A 1 kg tracked toy needs a cover that forms the top of its left hump and the mudguard over two wheels. Measure x to the left from the middle plane, y rearward from midway between the axles, and z up from the floor. The shell below keeps a visible crest, which ends at x = 46 (y = -42, z = 84) and x = 37 (y = 50, z = 88). Outboard of it the shell's deck lies 2.2 mm under the wanted surface, as far as x = 87.5. The deck has 5.7 mm sockets with 2.9 mm holes through their floors at (66, -64, 68.5), (58, -6, 73.5) and (62, 50, 73). Wheel drums of 33 mm radius turn about y = ±51, z = 34, and the track starts at x = 104.5. The shell meets the hull at a seam at z = 43, and the cover's front and rear walls come down to it. The rear bumper reaches x = 80 and z = 50. Children lift the toy by this edge, with 10 N. The outside is seen; 30,000 are needed a year.

The outside must stay clean, so the screws come from inside, through the shell. White ABS, injection moulded in a cavity with a fine spark-eroded texture, gives the surface and takes thread-forming screws. The wall is 2.0 mm, which leaves 0.2 mm over the deck, and the edge stops 0.4 mm short of the crest.

The fender runs out to x = 102.5, 15 mm past the shell. The deck can't hold it down, so a finger that lifts the rim bends the cover about its screws, up to 44.5 mm inboard. A strip as wide as the finger, 20 mm, sees 10 x 44.5 / (20 x 2² / 6) = 33 MPa. ABS yields at about 40 MPa, so it holds, but with only a fifth to spare. Its rim turns down into a lip, 4 mm deep from the outer surface, that stiffens the free edge. The lower outer corners are rounded to 10 mm, and a notch clears the bumper.

Three bosses, 5.4 mm across, reach down into the sockets and locate the cover. They are cored for 2.6 mm screws right up to the skin, so that no solid lump gathers there. Even so, their walls are 1.8 mm thick where they meet the skin, 90% of its 2.0 mm where 60% is usual behind a polished face, and from a polished cavity faint sink rings would be likely to show outside. The texture, about Ra 1.6 µm, is there to hide them. A coarser one would scuff the fender's outer side as it leaves the mould, for that has only 1° of draft. The hull, the shell and the right cover are seen beside this one, so their designers are asked for the same texture on their outsides.

The model, in build123d:

```python
"""Left hump cover. Its outside is textured to about Ra 1.6 µm, to hide the sink over its bosses."""

import functools
import math
from build123d import *

THIN = 1.8  # inner walls
DRAFT = 1.0
RIB_DRAFT, PIN_DRAFT = 0.7, 0.55
GAP = 0.2  # between mouldings
LEAD_IN = 0.3
PILOT = {1.7: 1.35, 2: 1.6, 2.6: 2.05}  # thread-forming screw: its pilot hole
BOSS = {1.7: 4.0, 2: 4.4, 2.6: 5.4}
SEAM = 43
FENDER_X = 102.5
CREST_RAIL = ((49, 43.5, 35, 35), -97, (-42, 84), (50, 88), 89)
FENDER_RAIL = ((FENDER_X,) * 4, -93, (-45, 74.5), (55, 76.5), 88.5)
FULLNESS = 0.6  # of the rails' round ends
END_LEAN = 3
CREST_LAND = 3  # from the crest's line to where the shell's visible land ends; the cover starts 2 * GAP further out
COVER_WALL = 2.0
FENDER_LIP = 4
FENDER_CORNER = 10
COVER_SCREWS = [(66, -64, 68.5), (58, -6, 73.5), (62, 50, 73)]  # x, y, z of the seat
BUMPER_X, BUMPER_Y, BUMPER_Z = 80, 95, (36.5, 50)


def tan(degrees):
    return math.tan(math.radians(degrees))


def turned(*profile, at=(0, 0)):
    """A body of revolution about Z through the points (r, z)."""
    return Solid.revolve(Face(Wire.make_polygon([(r, 0, z) for r, z in profile])), 360, Axis.Z).moved(Location(at))


def box(x0, x1, y0, y1, z0, z1):
    return Solid.make_box(abs(x1 - x0), abs(y1 - y0), abs(z1 - z0), Plane((min(x0, x1), min(y0, y1), min(z0, z1))))


def post(x, y, root, tip, d, draft=RIB_DRAFT):
    """A boss, or the steel that makes a well: d across at its tip and wider at its root."""
    return turned((0, root), (d / 2 + abs(tip - root) * tan(draft), root), (d / 2, tip), (0, tip), at=(x, y))


def screw_pilot(x, y, mouth, floor, d):
    """The drafted hole for a thread-forming screw of size d; it has its nominal size one d down."""
    inward = math.copysign(1, floor - mouth)
    radius = lambda depth: PILOT[d] / 2 - (depth - d) * tan(PIN_DRAFT)
    return turned((0, mouth), (radius(0) + LEAD_IN, mouth), (radius(LEAD_IN), mouth + inward * LEAD_IN), (radius(abs(floor - mouth)), floor), (0, floor),
                  at=(x, y))


def outline(points, z=0, radius=0):
    wire = Wire.make_polygon([(x, y, z) for x, y in points])
    return Face(wire).fillet_2d(radius, wire.vertices()).outer_wire() if radius else wire


def pad(x0, x1, y0, y1, root, tip, radius=0, draft=RIB_DRAFT):
    """A rib, or the steel that makes a pocket: these sizes at its tip, and wider at its root."""
    (x0, x1), (y0, y1) = sorted((x0, x1)), sorted((y0, y1))
    rims = [outline([(x0 - g, y0 - g), (x1 + g, y0 - g), (x1 + g, y1 + g), (x0 - g, y1 + g)], z, radius and radius + g)
            for z, g in ((root, abs(tip - root) * tan(draft)), (tip, 0))]
    return Solid.make_loft(rims, ruled=True)


def rail(sizes, inset=0.0, out=0.0):
    """The eight poles of a rail (round nose, straight top, round tail), inset under the skin and moved out along x."""
    xs, nose, brow, rump, tail = sizes
    up = math.copysign(1, brow[1] - SEAM)
    a, b = Vector(xs[0], nose + inset, SEAM), Vector(xs[1], brow[0], brow[1] - up * inset)
    c, d = Vector(xs[2], rump[0], rump[1] - up * inset), Vector(xs[3], tail - inset, SEAM)
    along = (c - b) / (c.Y - b.Y)
    rise = lambda end, top, way: Vector(0, way * tan(END_LEAN), up) * abs(top.Z - end.Z) * FULLNESS
    poles = [a, a + rise(a, b, 1), b - along * (b.Y - a.Y) * FULLNESS, b, c, c + along * (d.Y - c.Y) * FULLNESS, d + rise(d, c, -1), d]
    return [p + Vector(out - abs(p.Z - SEAM) * tan(DRAFT), 0, 0) for p in poles]


def between(first, second, share):
    return [p + (q - p) * share for p, q in zip(first, second)]


def hump_rail(x, inset):
    """The rail at x on the hump's top."""
    inner, outer = rail(CREST_RAIL, inset, CREST_LAND), rail(FENDER_RAIL, inset)
    poles = [p + (q - p) * ((x - p.X) / (q.X - p.X)) for p, q in zip(inner, outer)]
    return [Vector(x - (p.Z - SEAM) * tan(DRAFT), p.Y, p.Z) for p in poles]


RAIL_PARTS = (slice(0, 4), slice(3, 5), slice(4, 8))


def strips(rails):
    """Ruled strips from rail to rail, and a round blend at each rail that has a width beside it."""
    rows, last = [], rails[0][0]
    for (before, _), (here, blend), (after, _) in zip(rails, rails[1:], rails[2:]):
        if blend:
            start, end = (between(here, other, min(0.8, blend / (other[0] - here[0]).length)) for other in (before, after))
            rows, last = rows + [[last, start], [start, here, end]], end
        else:
            rows, last = rows + [[last, here]], here
    return rows + [[last, rails[-1][0]]]


def patch(poles):
    face = Face.make_bezier_surface(poles)
    level = max(p.Z for row in poles for p in row) - min(p.Z for row in poles for p in row) < 1e-9
    if level and len(poles) == 2:
        return Face(Wire.make_polygon([poles[0][0], poles[0][-1], poles[-1][-1], poles[-1][0]]))
    return Face(face.outer_wire()) if level else face


def skin(rails, closed=False):
    """The solid under these rails (rail, blend), mirrored about x = 0 and flat at the seam; or the one that they enclose."""
    if not closed:
        rails = [([Vector(-p.X, p.Y, p.Z) for p in poles], blend) for poles, blend in reversed(rails)] + rails
    rows = strips(rails + rails[:closed])
    faces = [patch([poles[part] for poles in row]) for row in rows for part in RAIL_PARTS]
    nose, tail = ([Edge.make_bezier(*(poles[k] for poles in row)) for row in rows] for k in (0, -1))
    if closed:
        faces += [Face(Wire(nose)), Face(Wire(tail))]
    else:
        sills = [Edge.make_line(poles[0], poles[-1]) for poles, _ in (rails[0], rails[-1])]
        faces += [Face(Wire([sill, *(Edge.make_bezier(*poles[part]) for part in RAIL_PARTS)])) for sill, (poles, _) in zip(sills, (rails[0], rails[-1]))]
        faces.append(Face(Wire(nose + tail + sills)))
    return Solid(Shell(faces)).fix()


@functools.cache
def cover_body():
    edge = CREST_LAND + 2 * GAP
    return skin([(rail(CREST_RAIL, COVER_WALL, edge + 0.1), 0), (rail(CREST_RAIL, 0, edge), 0), (rail(FENDER_RAIL), 1.2),
                 (rail(FENDER_RAIL, FENDER_LIP, 0.1), 0), (rail(FENDER_RAIL, FENDER_LIP, -THIN), 0),
                 (rail(FENDER_RAIL, COVER_WALL, -COVER_WALL), 0)], closed=True)


def within(body, *features):
    """What these bosses and linings keep inside the body."""
    return [solid for feature in features for solid in (feature & body).solids()]


def screw_boss(x, y, root, tip, d):
    """A boss that is cored for a thread-forming screw all the way to its root."""
    return post(x, y, root, tip, BOSS[d]) - screw_pilot(x, y, tip, root, d)


@functools.cache
def cover_core():
    return skin([(hump_rail(54, COVER_WALL / 2), 0), (hump_rail(95, COVER_WALL / 2), 0)])


def cover_notches(grow=0.0):
    """What rounds the fender's corners, and makes room for the bumper."""
    x, z = FENDER_X + 0.3 - FENDER_CORNER, SEAM - 0.3 + FENDER_CORNER
    corner = box(x, x + 30, -110, 110, SEAM - 2, z) - Solid.make_cylinder(FENDER_CORNER - grow, 220, Plane((x, -110, z), z_dir=(0, 1, 0)))
    return [corner, pad(0, BUMPER_X + grow, 70, BUMPER_Y + 5, SEAM - 1, BUMPER_Z[1] + GAP + grow, draft=END_LEAN)]


@functools.cache
def make_left_cover():
    with BuildPart() as cover:
        add(cover_body())
        add(within(cover_core(), *(screw_boss(x, y, 90, z, 2.6) for x, y, z in COVER_SCREWS)))
        add(cover_notches(), mode=Mode.SUBTRACT)
    return cover.part


result = make_left_cover()
```
